Inside a robot's wheel hub the motor's wound stator must be held on a fixed axle. Yearly need: 1,200.

Datum: the axle's Ø22 shoulder; distances run outboard from it.
- Axle seat: Ø18.04, from 0 to 12, with a 5 × 5 × 10 key centred at 5.5, its top 11 from the axis.
- Stator: bore 56, from 2 to 21; windings start at Ø68.
- Encoder board: Ø46 × 3, standing on a face at 7. Its lead and the windings' thermistor lead must pass to the inboard side at radius 18.
- The board reads a ring of Ø42 that turns between 12 and 17.
- Torque: 8.2 N m at peak, both ways.
- The winding's heat must reach the axle. Closed hub, some grease.

The stator sits outside and the encoder inside the same length, so the carrier is a cup. Its sleeve is Ø55.96 with a 4 mm wall; the Ø48 inside clears the turning encoder ring by 3 mm. A lip of Ø60 stops the stator at 2. Retaining compound, good to 175 °C, fills the 0.04 mm of play and holds the stator: 8.2 N m is 293 N at radius 28, under 0.1 MPa over the sleeve. The web is 7 mm thick, from the axle's shoulder to the encoder's face, and its Ø18 bore is a press fit on the seat.

I turn it from 6061, which leads heat well, and cut the stator and axle seats in one chucking so that the air gap stays even. The key backs up the press fit. Alone, it would see 8.2 N m at 10 mm, 820 N, on about 8 mm² of straight flank: some 100 MPa, which 6061-T6 bears. The keyway is broached 0.3 mm higher than the key. Six 8 mm holes on radius 18 let the leads through.

The part in FreeCAD (millimetres):

```python
"""Stator carrier. The axle's shoulder lies at z = 20, and outboard is toward -z."""

from math import cos, dist, radians, sin

import FreeCAD as App
import Part
from FreeCAD import Vector

PLAY = 0.04  # running, sliding and glued fits
KEY_W = 5
KEYWAY_TOP = 11.3
STATOR_SEAT = 18
STATOR_BORE = 56
STATOR_Z = (-1, 18)
STATOR_WEB = (13, 20)
STATOR_CARRIER = [(48, STATOR_Z[0]), (STATOR_BORE - PLAY, STATOR_Z[0], 0.5), (STATOR_BORE - PLAY, STATOR_Z[1]), (STATOR_BORE + 4, STATOR_Z[1]), (STATOR_BORE + 4, STATOR_WEB[1], 0.3),
                  (STATOR_SEAT, STATOR_WEB[1], 0.5), (STATOR_SEAT, STATOR_WEB[0]), (48, STATOR_WEB[0])]


def circle_of(radius, count, start=0):
    return [(radius * cos(radians(start + 360 * k / count)), radius * sin(radians(start + 360 * k / count))) for k in range(count)]


def toward(a, b, length):
    return tuple(p + (q - p) * length / dist(a, b) for p, q in zip(a, b))


def half_section(corners):
    """Radius and height of each point of a turned profile, with its chamfers cut."""
    points, out = [(c[0] / 2, c[1]) for c in corners], []
    for k, (point, (_, _, *edge)) in enumerate(zip(points, corners)):
        if edge:
            out += [toward(point, neighbour, edge[0]) for neighbour in (points[k - 1], points[(k + 1) % len(points)])]
        else:
            out.append(point)
    return out


def profile(corners):
    points = [Vector(x, 0, z) for x, z in half_section(corners)]
    return Part.Face(Part.makePolygon(points + points[:1]))


web = STATOR_WEB[1] - STATOR_WEB[0]

carrier = profile(STATOR_CARRIER).revolve(Vector(0, 0, 0), Vector(0, 0, 1), 360)
keyway = Part.makeBox(KEYWAY_TOP, KEY_W + PLAY, web, Vector(0, -(KEY_W + PLAY) / 2, STATOR_WEB[0]))
carrier = carrier.cut(keyway)
for x, y in circle_of(18, 6):
    carrier = carrier.cut(Part.makeCylinder(8 / 2, web, Vector(x, y, STATOR_WEB[0])))

result = carrier
Part.show(result)
```
